Each end of a 16 mm air piston needs a piece that carries the seal and the bumper and passes the air's push to the magnets behind it. 4,000 a year.

Datum: its inner face, which bears on a plastic guide ring 15.8 across.
- Rod through the middle: 5 mm up to 8.75, then M4. A nut 7 across flats clamps your outer face, which may lie up to 14 out.
- An O-ring, 5 x 1, must seal on the rod at the inner face.
- Cup seal 16 x 10 x 2.55, lips outward.
- Rubber bumper ring, 14.5 x 8 x 2, to stay on without glue. It meets a flat ring, 15.9 outside and 10 inside; whatever stands beyond the bumper must enter that 10 mm hole.

Pressure 0.7 MPa, or 141 N; proof 1.2 MPa, or 241 N. The metal must not touch the tube's bore.

Everything here is round about one axis, so it is turned from 6061-T6 bar and anodised. The piece is light, and it doesn't draw the magnets' field.

The body is 15.5 across. It stays 0.25 from the bore, while the guide ring has only 0.1, so the plastic touches first. The seal's groove is 10 across and 3 wide, room for the 2.55 seal. It leaves 2.45 of wall around the rod.

In front, an 8 mm neck, 2 long, carries the bumper. A collar of 9.2 and 1 thick keeps it there: the rubber stretches over it, and the collar still enters the 10 mm hole with 0.4 to each side. The collar's face, 13.25 out, is also the nut's seat.

At the inner face a recess of 6.6, 1.3 deep, leaves 0.8 around the rod for the 1 mm O-ring, a squeeze of 20%. The guide ring closes it.

The part in build123d (millimetres):

```python
"""Piston end. Bears on the wear ring at z = 0. Two grooves hold the cup seal and the bumper."""

from math import radians, tan
from build123d import *

BORE = 16
MOUTH = 0.2  # chamfer on holes
LEAD_IN = 0.3  # chamfer on the outer rims of body and collar
DRILL_POINT = 140
ROD_HOLE_D = 5.1
PISTON_D, PISTON_L = BORE - 0.5, 10.25
CUP_BORE = 10
CUP_GROOVE_W, CUP_GROOVE_AT = 3, 5.5
ROD_GLAND_D, ROD_GLAND_DEPTH = 6.6, 1.3
BUMPER_BORE = 8
BUMPER_T = 2
COLLAR_D, COLLAR_T = 9.2, 1
PISTON_END_L = PISTON_L + BUMPER_T + COLLAR_T
Z = Vector(0, 0, 1)
STANDING = (Align.CENTER, Align.CENTER, Align.MIN)


def point_length(d):
    return d / 2 / tan(radians(DRILL_POINT / 2))


def drill(places, out, *steps, mouth=MOUTH, pointed=True):
    """Stepped holes in the face that looks along out. Each step is (diameter, depth), the widest first."""
    outline, above = [(0, 0)], mouth
    if mouth:
        outline.append((steps[0][0] / 2 + mouth, 0))
    for d, depth in steps:
        outline += [(d / 2, -above), (d / 2, -depth)]
        above = depth
    outline.append((0, -depth - point_length(d) * pointed))
    with BuildPart(mode=Mode.PRIVATE) as hole:
        revolve(half_section(outline), Axis.Z)
    with Locations(*[Plane(place, z_dir=out) for place in places]):
        add(hole.part, mode=Mode.SUBTRACT)


def half_section(outline):
    """The sketch of a turned piece from (radius, z) corners."""
    with BuildSketch(Plane.XZ, mode=Mode.PRIVATE) as section:
        Polygon(*outline, align=None)
    return section.sketch


with BuildPart() as piston:
    Cylinder(PISTON_D / 2, PISTON_L, align=STANDING)
    chamfer(piston.edges().filter_by(GeomType.CIRCLE), LEAD_IN)
    with Locations((0, 0, PISTON_L)):
        Cylinder(BUMPER_BORE / 2, BUMPER_T, align=STANDING)
    with Locations((0, 0, PISTON_L + BUMPER_T)):
        Cylinder(COLLAR_D / 2, COLLAR_T, align=STANDING)
    chamfer(piston.edges().sort_by(Axis.Z)[-1], LEAD_IN)
    with BuildSketch(Plane.XY.offset(CUP_GROOVE_AT)):
        Circle(BORE / 2)
        Circle(CUP_BORE / 2, mode=Mode.SUBTRACT)
    extrude(amount=CUP_GROOVE_W, mode=Mode.SUBTRACT)
    drill([(0, 0, 0)], -Z, (ROD_GLAND_D, ROD_GLAND_DEPTH), (ROD_HOLE_D, PISTON_END_L))

result = piston.part
```
